- Seals an air duct to the inside of a robot's rear grille, so that the fans draw room air and not warm air from inside.
- Datum: the grille's middle. Twelve upright slots, 5 by 17 mm, stand 9 mm apart and cover 104 by 17 mm.
- The duct's sheet-metal flange is 140 by 44 mm. Its opening is only 82 by 23 mm, and its middle lies 14 mm to one side, so three slots face closed metal. All twelve must draw.
- Four M3 studs, 128 by 24 mm apart, stand on the shell. Each has a foot 4.5 mm in diameter and 1 mm high.
- Two small fans, 11 m³/h each; slight suction. Indoor dust, some warmth.
- One per robot, 200 a year.

The three covered slots turn this seal into a small air chamber. Its mouth, 110 by 23 mm, runs round all twelve slots with 3 mm to spare, and a thickness of 6 mm gives the air from those three a way sideways to the duct, 6 by 23 mm in section. A thin gasket would seal as well but choke them.

Outside, it follows the flange. That leaves bands of 15 mm at the ends and 10.5 mm above and below, wide enough to seal under light pressure. The stud holes are 5 mm, so they slip over the studs' feet and the rubber lies flat on the shell.

EPDM stands warmth and ageing, and it takes up unevenness in the two sheets. It is laser cut from sheet, so 200 a year need no die.

The model, in FreeCAD:

```python
"""Fan gasket."""

import FreeCAD as App
import Part
from FreeCAD import Vector

SIDES = (-1, 1)
GASKET_T, DUCT_FLANGE, DUCT_STUDS, DUCT_MOUTH = 6, (140, 44), (128, 24), (110, 23)  # the thick gasket joins all the slots to the duct


def grid(a, b, at=(0, 0)):
    """The corners of an a x b hole pattern; two holes if b is 0."""
    return [(at[0] + i * a / 2, at[1] + j * b / 2) for i in SIDES for j in (SIDES if b else (0,))]


def rounded_plate(a, b, r):
    """An a x b plate, centred on the origin, with its upright edges rounded."""
    plate = Part.makeBox(a, b, GASKET_T, Vector(-a / 2, -b / 2, 0))
    return plate.makeFillet(r, [e for e in plate.Edges if e.BoundBox.ZLength > GASKET_T / 2])


gasket = rounded_plate(*DUCT_FLANGE, 3)
mouth = rounded_plate(*DUCT_MOUTH, 2)
studs = [Part.makeCylinder(2.5, GASKET_T, Vector(x, y, 0)) for x, y in grid(*DUCT_STUDS)]
gasket = gasket.cut([mouth] + studs)

result = gasket
Part.show(result)
```
